- Turns a cornet's air path back on itself at the front, from the mouthpipe above to the tuning slide below.
- Datum: the mouthpipe's end shoulder. Forward is away from the player.
- Mouthpipe: 12.7 mm outside at the shoulder, then a spigot 11.64 mm in diameter projecting 4 mm forward.
- Tuning tube: parallel axis 104.7 mm below. Its open end is 10 mm behind the datum, with a 12.8 mm socket to be entered 5 mm.
- A drain nipple with a 3.94 mm spigot sits on the outside of the turn, 60° below straight ahead.
- The right little finger's hook is mounted on the outside of the turn, from 28° to 39° above straight ahead. It pulls back with 30 N, 7.6 mm above the mouthpipe's axis.
- 0.2 bar inside; breath moisture and sweat.
- One per instrument, 3,000 a year.

Two parallel axes 104.7 mm apart give a half-turn of 52.4 mm radius. That is over four times the tube's diameter, so ordinary bending works. I use C260 brass tube, 12.7 mm outside and 11.7 mm in bore. It is buffed and lacquered after soldering.

The upper straight is 5 mm long and slips over the mouthpipe's 4 mm spigot, so the outsides meet flush. The lower straight is 20 mm long. It ends 15 mm behind the datum, which puts 5 mm of it inside the tuning tube's socket.

If the lower end alone held the bow, the finger's pull would have a lever of 112 mm there. That gives 30 x 112 = 3,360 N·mm, about 60 MPa, so the tube needs no thicker wall.

One 4 mm hole is drilled radially for the drain nipple, after bending, so that the bend does not distort it.

CAD program (FreeCAD, mm):

```python
"""Front bow.

The origin is the centre of the turn: 5 mm forward of the mouthpipe's end shoulder
and 52.4 mm below the mouthpipe's axis. x runs forward, y up toward the mouthpipe.
"""

from math import cos, hypot, radians, sin

import FreeCAD as App
import Part
from FreeCAD import Vector

BORE = 11.7
TUBE = 12.7
LAP = 5
LEAD_Y = -22
LEAD_Z = 81.5
LEAD_END = 20
TUNE_Y = -38
TUNE_LO = -22
TUNE_X = -70
TUNE_TUBES = (68, 80)  # upper, lower
BOW_X, BOW_R = 25, hypot(LEAD_Y - TUNE_Y, LEAD_Z - TUNE_LO) / 2
DRAIN = 4
DRAIN_ANGLE = -60


def polar(radius, angle):
    return Vector(radius * cos(radians(angle)), radius * sin(radians(angle)), 0)


def disc(diameter):
    circle = Part.Circle(Vector(0, BOW_R, 0), Vector(1, 0, 0), diameter / 2)
    return Part.Face(Part.Wire(circle.toShape()))


section = disc(TUBE).cut(disc(BORE)).Faces[0]

upper = section.extrude(Vector(LEAD_END - BOW_X, 0, 0))
turn = section.revolve(Vector(0, 0, 0), Vector(0, 0, -1), 180)
lower = section.translated(Vector(0, -2 * BOW_R, 0)).extrude(
    Vector(TUNE_X + TUNE_TUBES[1] - LAP - BOW_X, 0, 0)
)

bow = turn.fuse([upper, lower])

# The drain goes through the outer wall only
drilling = Part.makeCylinder(DRAIN / 2, 30, polar(BOW_R, DRAIN_ANGLE), polar(1, DRAIN_ANGLE))

result = bow.cut(drilling)
Part.show(result)
```
